The lid closes a motor's terminal box, whose mouth slopes at 40 degrees. With the middle between its two M3 threads as datum, the threads lie 31 mm to each side, and a rubber gasket, 1.5 mm thick and to be squeezed to 1.2, covers the mouth from 44.5 mm down the slope to 42 mm up it, 70 mm wide at the bottom and 67.4 at the top, with a window 50 mm wide from 37 below to 34 above. Stiff 6 mm² leads need at least 25 mm of height over the middle for their spare length, water jets and dust must stay out, and 2,000 lids a year are wanted.

Two screws must press a gasket whose ends lie over 40 mm away, so the lid has to be stiff. Its rim is 5 mm thick, and the hump that makes room for the leads also works as a deep rib along the slope. Whether the corners seal against a jet is to be tested.

The hump stands 33 mm above the gasket and has about 30 mm of height inside. Its front is nearly upright and its top level once the lid lies on the slope; the rim's upper edge is trimmed to the same level. Walls are 3 mm at the top.

Such a shape suits die casting in A380: the cheeks have 4 degrees of draft, the rim 3, and everything draws one way. The hump is 60 mm wide at its foot, so it is notched round both screws to let their heads and the key in. Only the two 3.4 mm holes are drilled. Powder coat protects the outside, but with coat under the screw heads and rubber under the rim the lid would have no sure path to earth, and a chafed lead could make it live. A 6 mm circle round each hole is therefore masked before coating, so that the 5.5 mm heads bear on bare metal and the screws earth the lid to the box. This helps only if the box is earthed too, and it stands on coated pads and a gasket of its own. Its designer is asked to keep both M3 threads free of coat, and to mask a 10 mm circle under the head of each of the four M5 screws that hold the box to the motor's housing. The housing's designer is asked to keep the threads for those four bare.

The part in CadQuery (millimetres):

```python
"""Box lid."""

import cadquery as cq

CLEAR = {3: 3.4, 4: 4.5, 5: 5.5, 6: 6.6, 8: 9}
GASKET_GAP = 1.2
BOX_FRONT = -36
BOX_H = 73
BOX_HALF = 35
SPLIT_ANGLE, SPLIT_MID = 40, (-1.5, 44)  # the lid lies on this slope
LID_SCREW, LID_RIM_T, LID_HUMP = 31, 5, 30


SPLIT = cq.Location((0, *SPLIT_MID), (1, 0, 0), SPLIT_ANGLE)


def on_lid(y, z):
    """A point of the box's side view, in the lid's own y and z."""
    point = (SPLIT * cq.Location((0, 0, GASKET_GAP))).inverse * cq.Location((0, y, z))
    return point.toTuple()[0][1:]


LID_ENDS = (-44.5, 42)
LID_SIDE = [on_lid(BOX_FRONT + 1, 19), on_lid(BOX_FRONT + 3.5, 62), on_lid(-20, BOX_H), on_lid(27, BOX_H)]
LID_ROOM = [on_lid(BOX_FRONT + 4, 19), on_lid(BOX_FRONT + 6.4, 60.6), on_lid(-19, BOX_H - 3), on_lid(27, BOX_H - 3)]


def lid_hump(side, half, notch):
    """The lid's hump or its hollow: a side view, between drafted cheeks, notched at the screws."""
    y0, y1 = side[0][0], side[-1][0]
    cheeks = cq.Workplane("XY").rect(2 * half, 120).extrude(50, taper=4)
    hump = (
        cq.Workplane("YZ")
        .polyline([(y0, -2), *side, (y1, -2)])
        .close()
        .extrude(half + 1, both=True)
        .edges("|X")
        .filter(lambda e: e.Center().z > 20)  # the two top corners
        .fillet(2)
        .intersect(cheeks)
    )
    for x in (-LID_SCREW, LID_SCREW):
        hump = hump.cut(cq.Workplane(obj=cq.Solid.makeCone(notch, notch + 1.6, 45, cq.Vector(x, 0, 0))))
    return hump


front, back = LID_ENDS
rim = [(-BOX_HALF, front), (BOX_HALF, front), (BOX_HALF - 1.3, back), (1.3 - BOX_HALF, back)]
rim_outline = cq.Sketch().polygon([*rim, rim[0]]).vertices().fillet(1.5)
back_slope = (
    cq.Workplane("YZ")
    .polyline([on_lid(10, BOX_H), on_lid(50, BOX_H), on_lid(50, BOX_H + 9), on_lid(10, BOX_H + 9)])
    .close()
    .extrude(40, both=True)
)

lid = (
    cq.Workplane("XY")
    .placeSketch(rim_outline)
    .extrude(LID_RIM_T, taper=3)
    .cut(back_slope)
    .union(lid_hump(LID_SIDE, LID_HUMP, 4.2))
    .cut(lid_hump(LID_ROOM, LID_HUMP - 3, 7))
)

result = (
    lid.copyWorkplane(cq.Workplane("XY", origin=(0, 0, LID_RIM_T)))
    .pushPoints([(-LID_SCREW, 0), (LID_SCREW, 0)])
    .hole(CLEAR[3], LID_RIM_T)  # a 6 mm circle round each is masked from the powder coat, so that the screws earth the lid
)
```
